A powered knee brace has a rocking lever with one side plate on each side of the knee. Design the right one; 100 are needed a year.

Places are (forward, up) in mm from the lever's pivot.
- (0, 0): pivot pin on the inner face, with an 8 mm spigot 3.8 mm long and a 30 mm flange. The flange has three M4 threads on a 21 mm circle, the first pointing forward.
- (68.9, 17.2): end of a cross shaft, held by a 12 mm fitted bolt with a 16 mm, 90° countersunk head.
- (55, -73): link pin on the inner face, with an 8 mm spigot 3.8 mm long.
- (87.6, 17.0), (86.6, -21.6), (73.2, -71.4): M3 inserts in a bridge between the plates.
- (14, -102): an M5 screw holds a thin cover, which lies flat on the outer face.

Peak loads are 1.2 kN at the shaft and just under 1 kN at the link pin, parallel to the plate. Spigots must not reach the outer face. Keep it light.

The loads run parallel to the plate and close to its inner face, so a flat plate will do. It is laser-cut from 4 mm 7075, and the spigot seats and the fitted bolt's hole are then reamed in a jig. At 4 mm the 3.8 mm spigots end just below the outer face, and the bolt and screw heads sink flush under the cover.

Two triangular windows save weight. One lies between pivot, shaft and link pin, the other behind the line from pivot to link pin. Between them runs a web about 22 mm wide. Even if that web carried the link's pull alone, its upper end would see 970 N × 73 mm ÷ 323 mm³ = 220 MPa, which 7075-T6 stands.

The front edge follows a 94 mm radius about the pivot, 4.8 mm outside the two upper bridge screws. The reamed seats have their lead-in on the inner face, where the pins enter. The countersinks are on the outer face, so this plate is handed.

The model, in build123d:

```python
"""Right cheek. x is forward, y up and z outward from the inner face; the lever's pivot is at (48, 56)."""

import math
from build123d import *

CRANK_PIVOT = (48, 56)
CRANK_IN_ARM, CRANK_IN_ANGLE = 71, 14
CRANK_OUT = (103, -17)
CHEEK_X = (84, 88)
LEAD_IN = 0.4
CLEAR = {2.5: 2.9, 3: 3.4, 4: 4.5, 5: 5.5}  # clearance holes
SINK = {3: 6.8, 4: 9, 5: 11.2}  # ISO 10642 countersinks
BRIDGE_TOP = 16
BRIDGE_TURN = -15
BRIDGE_LEG = 62
BRIDGE_SCREW_R, BRIDGE_SCREWS = 89.2, [(11, 0), (-14, 0), (BRIDGE_TURN, -50)]  # (angle, distance along the tangent there)
CHEEK_R, COVER_SCREW = 94, (62, -46)
CHEEK_WINDOWS = [[(68, 48, 5), (120, 61, 5), (107, -4, 5)], [(45, 42, 4), (93, -24, 5), (56, -39, 5)]]
BOLT_D = 12
BOLT_HEAD = (16, 0.3)
SPIGOT_D = 8
CRANK_PCD = 21


def sin(angle):
    return math.sin(math.radians(angle))


def cos(angle):
    return math.cos(math.radians(angle))


def tan(angle):
    return math.tan(math.radians(angle))


def polar(radius, angle, about=(0, 0), along=0):
    """A point at radius and angle, moved along the tangent there."""
    return about[0] + radius * cos(angle) - along * sin(angle), about[1] + radius * sin(angle) + along * cos(angle)


def span(layer):
    return layer[1] - layer[0]


CRANK_IN = polar(CRANK_IN_ARM, CRANK_IN_ANGLE, CRANK_PIVOT)
BRIDGE_HOLES = [polar(BRIDGE_SCREW_R, angle, CRANK_PIVOT, along) for angle, along in BRIDGE_SCREWS]
CRANK_HOLES = [polar(CRANK_PCD / 2, 120 * k) for k in range(3)]


def outline(corners):
    """A face through corners, each rounded by its radius."""
    if sum(a[0] * b[1] - b[0] * a[1] for a, b in zip(corners, corners[1:] + corners[:1])) < 0:
        corners = corners[::-1]
    turns = []
    for before, here, after in zip(corners[-1:] + corners, corners, corners[1:] + corners[:1]):
        at, radius = Vector(here[:2]), here[2] if len(here) > 2 else 0
        back, on = (Vector(before[:2]) - at).normalized(), (Vector(after[:2]) - at).normalized()
        half = back.get_angle(on) / 2
        turns.append((at + back * radius / tan(half), at + (back + on).normalized() * (radius / sin(half) - radius), at + on * radius / tan(half)) if radius else (at,))
    edges = []
    for turn, following in zip(turns, turns[1:] + turns[:1]):
        if len(turn) == 3:
            edges.append(Edge.make_three_point_arc(*turn))
        if (following[0] - turn[-1]).length > 1e-6:
            edges.append(Edge.make_line(turn[-1], following[0]))
    return Face(Wire(edges))


def turned(profile):
    """The solid of revolution of an (r, z) profile about Z."""
    return Solid.revolve(Plane.XZ * outline(profile), 360, Axis.Z)


def bore(d, depth, point=False):
    """A hole's room, going down from z = 0; with point it ends in a drill's cone."""
    return turned([(0, 0), (d / 2, 0), (d / 2, -depth), (0, -depth - point * d / 2 / tan(59))])


def sunk(d, depth):
    """A countersunk clearance hole's room."""
    return turned([(0, 0), (SINK[d] / 2, 0), (CLEAR[d] / 2, (CLEAR[d] - SINK[d]) / 2), (CLEAR[d] / 2, -depth), (0, -depth)])


def seat(d, depth):
    """A bearing or bush seat's room, with its lead-in."""
    return turned([(0, 0), (d / 2 + LEAD_IN, 0), (d / 2, -LEAD_IN), (d / 2, -depth), (0, -depth)])


def outer_face(s, layer):
    """The face of a side plate that looks away from the leg."""
    return Pos(Z=span(layer)) if s < 0 else Rot(X=180)


def on_outer_face(s, layer, point):
    return Pos(*point) * outer_face(s, layer)


def cheek_outline():
    rim = lambda angle, along=0, radius=CHEEK_R: polar(radius, angle, CRANK_PIVOT, along)
    half = (BRIDGE_TOP - BRIDGE_TURN) / 2
    edge = outline([(*rim(BRIDGE_TOP, 8), 6), (*rim(BRIDGE_TURN + half, 0, CHEEK_R / cos(half)), CHEEK_R), (*rim(BRIDGE_TURN, -BRIDGE_LEG - 4), 6), (52, -60, 9), (30, 70, 14), (100, 88, 30)])
    return Face(edge.outer_wire(), [outline(window).outer_wire() for window in CHEEK_WINDOWS])


CHEEK_SEATS = [(CRANK_PIVOT, SPIGOT_D), (CRANK_OUT, SPIGOT_D)]
BOLT_SINK = BOLT_HEAD[0] + 2 * BOLT_HEAD[1]
FLANGE_SCREWS = [(CRANK_PIVOT[0] + f, CRANK_PIVOT[1] + z) for f, z in CRANK_HOLES]
CHEEK_SINKS = [(at, 3) for at in BRIDGE_HOLES] + [(at, 4) for at in FLANGE_SCREWS]
s = -1

with BuildPart() as cheek:
    extrude(cheek_outline(), amount=span(CHEEK_X))
    add([on_outer_face(-s, CHEEK_X, at) * seat(d, span(CHEEK_X)) for at, d in CHEEK_SEATS], mode=Mode.SUBTRACT)
    bolt_hole = [(0, 0), (BOLT_SINK / 2, 0), (BOLT_D / 2, (BOLT_D - BOLT_SINK) / 2), (BOLT_D / 2, -span(CHEEK_X)), (0, -span(CHEEK_X))]
    add(on_outer_face(s, CHEEK_X, CRANK_IN) * turned(bolt_hole), mode=Mode.SUBTRACT)
    add(on_outer_face(s, CHEEK_X, COVER_SCREW) * bore(5, span(CHEEK_X)), mode=Mode.SUBTRACT)
    add([on_outer_face(s, CHEEK_X, at) * sunk(d, span(CHEEK_X)) for at, d in CHEEK_SINKS], mode=Mode.SUBTRACT)

result = cheek.part
```
